Under each end of a pool robot hangs a comb of soft silicone strips. Its root is a flat band that has to be clamped evenly against the robot's underside, and the depot must be able to change the comb with a screwdriver. Design the clamping piece.

- Band: 22 mm wide, 232.5 mm long, 2.5 mm thick. The strips hang from its front edge and must stay free to bend.
- Screws: three 4.2 mm tapping screws, at the middle and 99 mm either side, 14 mm behind the band's front edge. Heads are 8 mm across.
- The pool floor is 32 mm below the band.
- A strip that snags can pull with the robot's full grip, about 20 N, midway between two screws.
- Chlorinated or salt water, constantly.
- 3,000 pieces a year.

With screws 99 mm apart, the piece has to be stiff or the silicone creeps out between them. A flat bar of 316 steel, 16 x 2 mm, does it. Under 20 N at mid-span it sees 20 x 99 / 4 / 10.7 = 46 MPa and bends 0.2 mm. A bar of unfilled PP with the same section would bend about a hundred times as far.

It is as long as the band, 232.5 mm, so the outermost strips are held too. The 16 mm width is centred on the screws. It stops 6 mm short of the band's front edge, which leaves the strips free to fold back.

Laser cutting gives the outline and the three 4.5 mm holes in one step, with no tool to pay for. Corners of 3 mm radius and tumbled edges keep it from cutting silicone or fingers.

The model, in FreeCAD:

```python
"""Brush bar."""

import FreeCAD as App
import Part
from FreeCAD import Vector

STRIP_W = 16.5
STRIP_Y = (9, 27, 45, 63, 90, 108)
BRUSH_SCREW_Y = (-99, 0, 99)
BAR_T = 2
CLEAR_4 = 4.5


def post(places, d, z0, z1):
    """Round bosses or holes, d across from z0 up to z1."""
    return [Part.makeCylinder(d / 2, z1 - z0, Vector(x, y, z0)) for x, y in places]


def slab(w, h, z0, z1, r):
    """Block, w by h from z0 up to z1, with its upright edges rounded to r."""
    block = Part.makeBox(w, h, z1 - z0, Vector(-w / 2, -h / 2, z0))
    upright = [e for e in block.Edges if e.BoundBox.ZLength > (z1 - z0) / 2]
    return block.makeFillet(r, upright)


bar = slab(16, 2 * STRIP_Y[-1] + STRIP_W, 0, BAR_T, r=3)
bar = bar.cut(post([(0, y) for y in BRUSH_SCREW_Y], CLEAR_4, 0, BAR_T))

result = bar
Part.show(result)
```
